- One half of a cross joint in a field robot's drive shafts. It sits on a shaft's end and must let the joint bend 42 degrees, at full steering lock with the wheel hanging.
- Datum: the joint's centre, distances along the shaft.
- Cross: a 6.35 mm cube with a 3.5 mm pin, 13.4 long, which turns in this part. The opposite fork is 14 mm across.
- Shaft: 6 mm, ending at 7.5, with a 2 mm cross hole at 11.2 for a spring pin 14 long, square to the cross pin.
- In half of the places a bearing's inner ring, 6 mm bore and about 8.9 mm across, lies against the part at 15.5; its seal must not be touched.
- Torque: up to 6 N m, in shocks.
- Quantity: 24 a year. Grit and damp; oiled now and then.

At 6 N m the pin pushes on each ear with 6/(2 x 0.0052) = 580 N. With the pin 7.5 mm from the ears' root, that bends each ear to about 200 MPa, so I use 42CrMo4, quenched and tempered, blackened and oiled.

The blank is turned to 14 mm, the size of the opposite fork, and reamed 6.03 mm for the shaft. Two ears are then milled. They stand 6.65 mm apart, 0.15 clear of the cube on each side, and are 6.6 mm wide round a 3.53 mm reamed hole.

Bending sets the rest. The ears' inner edges are bevelled by 0.8 mm, their tips are rounded, and the shoulders beside the throat slope away, so the joint reaches 45 degrees before metal meets metal.

The rear end tapers to an 8 mm collar, 0.5 mm high. It bears on the bearing's inner ring only and clears the seal.

The model, in CadQuery:

```python
"""Drive yoke."""

import cadquery as cq

KEY_D = 2  # spring pin through yoke and shaft
REAMED_PLAY = 0.03
SHAFT_D = 6
YOKE_D, YOKE_THROAT, YOKE_KEY, YOKE_L, EAR_R = 14, 7.5, 11.2, 15.5, 3.3
EAR_ROUND = 3
EAR_BEVEL = 0.8
THROAT_BEVEL = 2.2
CROSS = 6.35
CROSS_PIN_D = 3.5


def mirrored(*corners):
    """The corners of one half, followed by their mirror images across the v axis."""
    return [*corners, *[(-u, v) for u, v in reversed(corners)]]


def across(*corners):
    """The corners of one half, followed by their mirror images across the u axis."""
    return [*corners, *[(u, -v) for u, v in reversed(corners)]]


EAR_GAP = CROSS / 2 + 0.15
EAR_SECTION = [(YOKE_D / 2 + 1, EAR_R), (EAR_GAP + EAR_BEVEL, EAR_R), (EAR_GAP, EAR_R - EAR_BEVEL)]  # the bevels let the joint bend 45 degrees
FORK_TIP = [(YOKE_D / 2 - 1.2, -EAR_R), (YOKE_D / 2, -1)]
YOKE_PROFILE = [*FORK_TIP, (YOKE_D / 2, YOKE_L - 2.3), (YOKE_D / 2 - 1.8, YOKE_L - 0.5), (4, YOKE_L - 0.5), (4, YOKE_L)]
YOKE_BORE = SHAFT_D + REAMED_PLAY


def fork(profile, pin_d):
    """Two ears on the x axis round a joint's centre, cut from a turned blank that points along +z."""
    half, ear = YOKE_D / 2, across(*EAR_SECTION)
    blank = (
        cq.Workplane("XZ")
        .polyline([(0, profile[0][1]), *profile, (0, profile[-1][1])])
        .close()
        .revolve(360, (0, 0), (0, 1))
    )
    around_ears = (
        cq.Workplane("XY", origin=(0, 0, -half))
        .rect(2 * YOKE_D, 2 * YOKE_D)
        .polyline(ear)
        .close()
        .polyline([(-x, y) for x, y in ear])
        .close()
        .extrude(half + YOKE_THROAT)
    )
    side = [(EAR_R, -EAR_R), (EAR_R, YOKE_THROAT), (half - THROAT_BEVEL, YOKE_THROAT), (half + 1, YOKE_THROAT + THROAT_BEVEL + 1), (half + 1, profile[-1][1])]
    envelope = (
        cq.Workplane("YZ")
        .polyline(mirrored(*side))
        .close()
        .extrude(half + 1, both=True)
        .edges("|X and <Z")
        .fillet(EAR_ROUND)
    )
    pin = cq.Workplane("YZ").circle((pin_d + REAMED_PLAY) / 2).extrude(YOKE_D, both=True)
    return blank.cut(around_ears).intersect(envelope).cut(pin)


shaft = cq.Workplane("XY", origin=(0, 0, YOKE_THROAT)).circle(YOKE_BORE / 2).extrude(YOKE_L)
key = cq.Workplane("XZ", origin=(0, 0, YOKE_KEY)).circle(KEY_D / 2).extrude(YOKE_D, both=True)

result = fork(YOKE_PROFILE, CROSS_PIN_D).cut(shaft).cut(key)
```
